The drone weighs its granules through load cells under the hopper. This piece goes between one side cell and the hopper, and stays on the hopper when it is lifted off.

Datum: the middle of the cell's pad, on its top face; x outboard, z up, in mm. The pad covers x ±32 and y ±8, and has an M5 thread at x 27. The hopper's ledge is HDPE, 2.4 thick. Its underside must sit at z 1.9, level with the other supports. The ledge runs from x −33 to about 8, and the hopper's wall rises at x 12. It has 4.5 holes at x −15, y ±19. A hand screw with a 20 mm head and a 10 mm shoulder goes into the M5 thread.

A hard landing presses with 300 N. With heat the hopper grows by up to 0.8 mm at each side. Fertiliser everywhere; 40,000 a year.

HDPE creeps under a small, steady load, so the job is to spread the pad's narrow contact. A flat plate does it: 54 mm wide against the pad's 16, which cuts the pressure on the ledge to about 40%.

The height allows 1.9 mm. In a 300 N landing, about 105 N acts on the part that overhangs the pad, at 9.5 mm. That is 1 N m on the 32 mm that lies under the ledge: 52 MPa. Stainless 304 carries this easily and resists fertiliser. A flat outline with three holes is stamped from strip in one pass.

Two M4 screws fix the plate to the ledge. They lie at y ±19, so their heads hang beside the pad and never touch it.

Outboard, the plate tapers to a tongue with a 6.6 mm hole for the hand screw. The hole leaves 0.8 mm all round, which covers the hopper's growth, and the screw's 10 mm shoulder still bears on its edge.

CAD program (CadQuery, mm):

```python
"""Hopper foot. Spreads a side cell's load under the ledge. A thumb screw holds it down on the cell's own pad, so the weighing stays true"""

import cadquery as cq

CELL_EAR = 27
FOOT_T = 1.9
FOOT_BOLTS = [(-15, -19), (-15, 19)]

FOOT_PLAN = [(-24, -27), (8, -27), (CELL_EAR + 9, -8), (CELL_EAR + 9, 8), (8, 27), (-24, 27)]

plate = (
    cq.Workplane("XY")
    .polyline(FOOT_PLAN)
    .close()
    .extrude(FOOT_T)
    .edges("|Z and >X")
    .fillet(6)
    .edges("|Z and (<Y or >Y)")
    .fillet(5)
)

plate = (
    plate.faces(">Z")
    .workplane(origin=(0, 0, 0))
    .pushPoints(FOOT_BOLTS)
    .hole(4.5)
    .faces(">Z")
    .workplane(origin=(0, 0, 0))
    .pushPoints([(CELL_EAR, 0)])
    .hole(6.6)
)

result = plate
```
